Design the beam of a palletizing robot's inner arm. It joins the lifting carriage to the elbow and carries the cables inside.

Datum: centre of the root face, x along the arm.

- Root: a flat steel plate at x = 0. Four upright ribs, 8 mm thick, run from it along the tube's top and bottom to x = 410, 54 mm either side of the middle.
- A stop block for the elbow is welded on underneath, from x = 581 to 661.
- Elbow: an upright round steel housing, 203 mm in diameter, its axis at x = 799, reaching from 85 mm below the centre line to 81 above.
- Cables enter from a box on one side at x = 86, 10 mm above the centre line, through a 45 mm bush. Four M6 screws hold the box, 88 mm apart along the arm and 84 in height. A hand must get in from the opposite side, to the leads and to a limit switch in the root plate; a hatch with the same four screws, level with the centre line, closes that way. An earth lead ends inside, on the box's wall, with an M5 screw and a clip.
- Leads to a motor below leave downward at x = 150 and 220, the second one 20 mm off the middle toward the box's side. Two leads to the elbow motor leave upward at x = 684, 42 mm either side. A conduit with an M32 fitting leaves upward at x = 589.
- Worst load at the root in work: 4.6 kN m bending, or 2.1 kN m twist with the forearm sideways. If the column turns onto its end stop: up to 11 kN m bending sideways.
- Dusty air; 60 a year.

The arm is bent and twisted and has to hold cables, so a closed tube suits all three. I take stock square tube, 150 x 150 x 6, in weldable S235. Its height just fits within the elbow housing, with 6 mm left above and 10 below for the welds.

Without the ribs' help, bending in work gives about 30 MPa at the root and twist about 8 MPa in shear, so the welds have ample margin.

The tube is sawn to 724.5 mm and its end coped to the housing's 203 mm circle. At that length the side walls touch the housing with their inner edges and leave a vee for the weld.

The large openings, 70 mm for the cables and 90 mm for a hand, are in the side walls near mid-height, where they cost about 5% of the bending stiffness up and down. On the end stop the arm bends sideways, and these walls are stressed most: about 72 MPa at the root and 135 MPa beside the openings. S235 yields at 235, so the tube holds. M16 and M32 threads in the 6 mm wall take the cable glands and the conduit. Small M6 threads hold the box and a hatch, and two M5 an earth lead.

The part in CadQuery (millimetres):

```python
"""Arm tube."""

import math
import cadquery as cq


def top(z):
    return cq.Plane((0, 0, z), (1, 0, 0), (0, 0, 1))


def bottom(z):
    return cq.Plane((0, 0, z), (1, 0, 0), (0, 0, -1))


def grid(xs, ys):
    return [(x, y) for x in xs for y in ys]


def both(size):
    return (-size, size)


ARM_Z = 1835
ELBOW_X = 1050
COLUMN = 300
FACE = COLUMN / 2
GLAND_D = 16
CLIP_TAB = 10
RAIL_SEAT = 8
BLOCK_TOP = 55
CARRIAGE_T = 20
SEAT_DEPTH = 2
CARRIAGE_X = FACE + RAIL_SEAT + BLOCK_TOP - SEAT_DEPTH + CARRIAGE_T
FLANGE_T = 20
ARM, ARM_WALL, ARM_R = 150, 6, 12
ARM_X = CARRIAGE_X + FLANGE_T
ARM_L = ELBOW_X - ARM_X
LINK = 68
LINK_TURN = 22.5
LINKS_UP, LINKS_DOWN = 12, 7
CHAIN_X = -5
FIXED_BOX_Z = 1505
CHAIN_SPAN = LINK * sum(math.sin(math.radians(LINK_TURN * k)) for k in range(1, 8))
MOVING_BOX_Z = FIXED_BOX_Z + (LINKS_UP - LINKS_DOWN) * LINK
BOX_BOLTS = grid(both(44), both(42))
BOX_HOLE = 70
ARM_BOX_X = CHAIN_X + CHAIN_SPAN - ARM_X
ELBOW_OUTSIDE = 203
CONDUIT_BACK = 210
ARM_TOP, ARM_UNDER = top(ARM / 2), bottom(-ARM / 2)
LIFT_GLANDS = (ARM_UNDER, [(220, 20), (150, 0)], GLAND_D, ARM_WALL)
ELBOW_GLANDS = (ARM_TOP, grid([ARM_L - 115], both(42)), GLAND_D, ARM_WALL)
ARM_CONDUIT = (ARM_TOP, [(ARM_L - CONDUIT_BACK, 0)], 32, ARM_WALL)
ARM_SIDE = cq.Plane((ARM_BOX_X, -ARM / 2, MOVING_BOX_Z - ARM_Z), (1, 0, 0), (0, -1, 0))
ARM_FAR = cq.Plane((ARM_BOX_X, ARM / 2, 0), (-1, 0, 0), (0, 1, 0))
ARM_HAND_HOLE = 90  # the way to the limit switch and the leads
ARM_HATCH_HOLES = (ARM_FAR, BOX_BOLTS, 6, ARM_WALL)
ARM_EARTH = (cq.Plane((ARM_BOX_X, ARM_WALL - ARM / 2, -36), (-1, 0, 0), (0, 1, 0)), [(0, 0), (-30, CLIP_TAB)], 5, ARM_WALL)
ARM_HOLES = [LIFT_GLANDS, ELBOW_GLANDS, ARM_CONDUIT, (ARM_SIDE, [(0, 0)], BOX_HOLE, ARM_WALL), (ARM_SIDE, BOX_BOLTS, 6, ARM_WALL),
             (ARM_FAR, [(0, 0)], ARM_HAND_HOLE, ARM_WALL), ARM_HATCH_HOLES, ARM_EARTH]


def drill(body, *patterns):
    """Cuts patterns of holes in the body."""
    for face, points, d, depth in patterns:
        body = body.cut(cq.Workplane(face).pushPoints(points).circle(d / 2).extrude(-(depth + 1)))
    return body


def box_section(size, wall, corner, length):
    outside = cq.Workplane("YZ").rect(size, size).extrude(length).edges("|X").fillet(corner)
    inside = cq.Workplane("YZ").rect(size - 2 * wall, size - 2 * wall).extrude(length).edges("|X").fillet(corner - wall)
    return outside.cut(inside)


def cope(d, side, wall):
    """How far from a round tube's axis a square one is sawn: its side walls then touch with their inner edges, and leave a vee for the weld."""
    return math.ceil(10 * math.sqrt((d / 2) ** 2 - (side / 2 - wall) ** 2)) / 10


ARM_NOTCH, ARM_TUBE_L = (ARM_TOP, [(ARM_L, 0)], ELBOW_OUTSIDE, ARM), ARM_L - cope(ELBOW_OUTSIDE, ARM, ARM_WALL)

tube = box_section(ARM, ARM_WALL, ARM_R, ARM_TUBE_L)

result = drill(tube, ARM_NOTCH, *ARM_HOLES)
```
